A small slide switch inside a toy's chest needs a grip that a three-year-old can push, 2 mm each way from the middle. Heights are from a plane 0.4 mm above the switch's body. The switch's lever is 2 mm long in the direction of travel and 1.5 mm wide, and ends at 3.6 mm. The panel's slot starts at 2.1 mm and its lip ends at about 6.2 mm in the middle of the slot's width; it slopes with the chest, from 5.2 mm at the lower edge to 7.1 mm at the upper. The slot is 11.4 mm long and 6.8 mm wide with round ends, and opens outward by 3° a side. The grip is put in from behind before the switch and must not come out through the slot. A child may also press straight down with 50 N, which must not land on the lever. The toy sells 100,000 a year.

A round post 6 mm across has 0.4 mm of room on each side of the slot, and at the ends of its 2 mm travel 0.7 mm is left. It is 9 mm high, which puts 2.8 mm above the middle of the lip for a finger and 1.9 mm above its upper edge, and its top edge is rounded by 1.8 mm.

To keep it in, a plate of 6.4 x 8.4 mm crosses the post from 0.8 to 2.0 mm. It is 0.8 mm wider than the slot on each side and runs 0.1 mm behind it.

The lever goes into a pocket of 2.24 x 1.74 mm, 0.12 mm clear all round at the mouth. This also keeps the plate from turning to where it would pass the slot. The pocket is 7.2 mm deep, twice what the lever needs. Under a hard push the foot therefore lands on the switch's body after 0.4 mm, and the lever's tip stays free. The deep pocket also cores out the post and leaves 1.8 mm at the top.

It is injection moulded in ABS, with the pocket and post drafted along the same pull.

The part in build123d (millimetres):

```python
"""Slider knob."""

import math
from functools import cache
from build123d import *

RIB = 1.2
DRAFT = 0.7
BOARD_Y = -22.5
KNOB_D = 6
KNOB_Y = -36.4
SLOT_W = 6.8
KNOB_PLATE_Y = -29.4
SLIDE_H = 4.5
SLIDE_LEVER_X = 2
SLIDE_LEVER_Y = 1.5
KNOB_FOOT_Y = BOARD_Y - SLIDE_H - 0.4


def tan(angle):
    return math.tan(math.radians(angle))


def rod(d, a, b, draft=0.0):
    """A round pin from a to b, d across at a, that widens toward b by draft."""
    way = Vector(b) - Vector(a)
    plane = Plane(a, z_dir=way)
    return Solid.make_cone(d / 2, d / 2 + way.length * tan(draft), way.length, plane) if draft else Solid.make_cylinder(d / 2, way.length, plane)


def across(axis, at):
    """The sketch plane square to an axis: (y, z) across "x", (x, z) across "y" and (x, y) across "z"."""
    return {"x": Plane.YZ.offset(at), "y": Plane.XZ.offset(-at), "z": Plane.XY.offset(at)}[axis]


def prism(shape, axis, a, b, draft=0.0):
    """A sketch, or a function that gives it grown by a margin, drawn along an axis from a to b. It widens toward b by draft."""
    ends = [shape(g) for g in (0, abs(b - a) * tan(draft))] if callable(shape) else [shape]
    first = across(axis, a) * ends[0].face()
    if not draft:
        return Solid.extrude(first, Vector(*[(b - a) * (axis == k) for k in "xyz"]))
    return Solid.make_loft([first.outer_wire(), (across(axis, b) * ends[1].face()).outer_wire()], ruled=True)


def outline(corners, grow=0.0):
    """A polygon through corners (u, v) or (u, v, radius), counterclockwise, grown by a margin."""
    turns = []
    for before, here, after in zip(corners[-1:] + corners, corners, corners[1:] + corners):
        a, b = (Vector(here[:2]) - Vector(before[:2])).normalized(), (Vector(after[:2]) - Vector(here[:2])).normalized()
        point = Vector(here[:2]) + (Vector(a.Y, -a.X) + Vector(b.Y, -b.X)) * (grow / (1 + a.dot(b)))
        if len(here) == 2:
            turns.append([point])
            continue
        r, half = max(here[2] + math.copysign(1, a.cross(b).Z) * grow, 0.2), math.acos(a.dot(b)) / 2
        turns.append([point - a * r * math.tan(half), point + (b - a).normalized() * r * (1 / math.cos(half) - 1), point + b * r * math.tan(half)])
    edges = []
    for turn, following in zip(turns, turns[1:] + turns):
        edges += [Edge.make_three_point_arc(*turn)] if len(turn) == 3 else []
        edges.append(Edge.make_line(turn[-1], following[0]))
    return Sketch([Face(Wire(edges))])


def slab(axis, a, b, u, v, draft=0.0, r=None):
    """A block along an axis from a to b that spans u and v at a, widens toward b by draft, and may have round corners."""
    (u0, u1), (v0, v1) = sorted(u), sorted(v)
    corners = [(*p, r) if r else p for p in ((u0, v0), (u1, v0), (u1, v1), (u0, v1))]
    return prism(lambda g: outline(corners, g), axis, a, b, draft)


@cache
def make_slider_knob():
    """A round grip on a plate that catches behind the slot; it sits over the switch's lever. z = 0 faces the switch."""
    plate, top = KNOB_FOOT_Y - KNOB_PLATE_Y, KNOB_FOOT_Y - KNOB_Y
    with BuildPart() as knob:
        add(rod(KNOB_D, (0, 0, 0), (0, 0, top), -DRAFT))
        fillet(knob.edges().sort_by(Axis.Z)[-1], 1.8)
        add(slab("z", plate - RIB, plate, (-KNOB_D / 2 - 0.2, KNOB_D / 2 + 0.2), (-SLOT_W / 2 - 0.8, SLOT_W / 2 + 0.8), r=2))
        add(slab("z", 0, top - 1.8, (-SLIDE_LEVER_X / 2 - 0.12, SLIDE_LEVER_X / 2 + 0.12), (-SLIDE_LEVER_Y / 2 - 0.12, SLIDE_LEVER_Y / 2 + 0.12), -DRAFT), mode=Mode.SUBTRACT)
    return knob.part


result = make_slider_knob()
```
